A robot's upright axis turns more than a full circle, so its hard stop works through a loose ring that is dragged round until it meets a damper. We need the piece that turns with the axis and pushes the ring's block. It sits under a reducer flange 470 mm across and 30 mm thick, outside a housing 410 mm across. The flange has 13.5 mm holes on a 434 mm circle for M12 screws into the casting above it, two of them 9° to either side of the piece's middle. The ring lies 29 mm below the flange. Its block is 50 mm wide, starts at radius 208, and has its middle 29° from the piece's middle when touched, on either side. Up to radius 238 the block fills only the lowest 15 mm. Fixed parts begin at radius 252. The damper's 100 kN at radius 280 makes 28 kNm. One per robot, 200 a year.

Pushing at a radius of about 230 mm, the piece sees 28/0.23 = 122 kN. It is a ring segment milled from a C45 block, from radius 205.5, just clear of the housing, to about 248. At 27 mm thick it clears the ring by 2 mm and still overlaps the low part of the block by 13 mm. Both end faces are flat and parallel to the block's sides, so they meet it squarely. The contact is about 500 mm², or 245 MPa.

Screws alone would be sheared by such a blow. Two reamed 16 mm holes at radius 220 take heavy spring pins into the flange. They stand 136 mm apart, and the blow passes 47 mm outside the middle between them. So besides half the blow, 61 kN, each takes 122 × 47/136 = 42 kN from the twist. At their angles these add up to 89 kN on the pin nearer the block, and 55 kN on the other. A 16 mm pin alone bears 85 kN in single shear, 4 kN too little for the nearer one. So each has a 10 mm heavy spring pin inside it, with its slot opposite; together they bear 120 kN. The two M12 screws hold the piece up, and keep it from tipping, as the blow lands about 20 mm below the flange. They are of class 10.9 and fully tightened. Their heads sit in milled seats that leave 15 mm of grip, flush with the underside.

CAD program (CadQuery, mm):

```python
"""A1 dog, drawn upside down: z = 0 lies against the flange, and z points down. The robot's axis passes through the origin, and the piece's middle lies on -x."""

import math
import cadquery as cq

CLEARANCE = {12: 13.5}


def polar(radius, angle):
    return radius * math.cos(math.radians(angle)), radius * math.sin(math.radians(angle))


def both(v):
    return -v, v


def oval(circles):
    """The outline of a band drawn tight round circles (x, y, r)."""
    mx, my = (sum(c[i] for c in circles) / len(circles) for i in (0, 1))
    circles = sorted(circles, key=lambda c: math.atan2(c[1] - my, c[0] - mx))
    on = lambda c, a: (c[0] + c[2] * math.cos(a), c[1] + c[2] * math.sin(a))
    pairs = list(zip(circles, circles[1:] + circles[:1]))
    leave = [math.atan2(b[1] - a[1], b[0] - a[0]) - math.acos((a[2] - b[2]) / math.dist(a[:2], b[:2])) for a, b in pairs]
    outline = cq.Workplane("XY").moveTo(*on(circles[0], leave[-1]))
    for k, c in enumerate(circles):
        if k:
            outline = outline.lineTo(*on(c, leave[k - 1]))
        middle = leave[k - 1] + (leave[k] - leave[k - 1]) % math.tau / 2
        outline = outline.threePointArc(on(c, middle), on(c, leave[k]))
    return outline.close()


CASE_BOLTS = (434, 20, 12)  # circle, count, size
DOG_LEAD = 29
DRAG_BLOCK = (104, 50, 50)
DOG_THICK, DOG_GRIP, DOG_DOWEL = 27, 15, 16
DOG_SCREWS = [polar(CASE_BOLTS[0] / 2, 180 + a) for a in both(180 / CASE_BOLTS[1])]
DOG_DOWELS = [polar(220, 180 + a) for a in both(18)]  # heavy spring pins, each with a 10 mm one inside

lead = math.radians(DOG_LEAD)
beside = DRAG_BLOCK[1] / 2 + 4
corners = [
    (-r * math.cos(lead) - beside * math.sin(lead), side * (r * math.sin(lead) - beside * math.cos(lead)), 4)
    for side in (1, -1)
    for r in (202, 242)
]
blank = oval(corners + [(*polar(228, 180 + a), 20) for a in both(8)]).extrude(DOG_THICK)

hollow = cq.Workplane("XY").workplane(offset=-0.5).circle(205.5).extrude(DOG_THICK + 1)
screw_seats = (
    cq.Workplane("XY")
    .workplane(offset=DOG_GRIP)
    .pushPoints([(x + 7, y) for x, y in DOG_SCREWS])
    .slot2D(14 + 20, 20)
    .extrude(DOG_THICK - DOG_GRIP)
)
screw_holes = (
    cq.Workplane("XY")
    .workplane(offset=-0.5)
    .pushPoints(DOG_SCREWS)
    .circle(CLEARANCE[CASE_BOLTS[2]] / 2)
    .extrude(DOG_THICK)
)
dowel_holes = (
    cq.Workplane("XY")
    .workplane(offset=-0.5)
    .pushPoints(DOG_DOWELS)
    .circle(DOG_DOWEL / 2)
    .extrude(DOG_THICK + 1)
)

result = blank.cut(hollow).cut(screw_seats).cut(screw_holes).cut(dowel_holes)
```
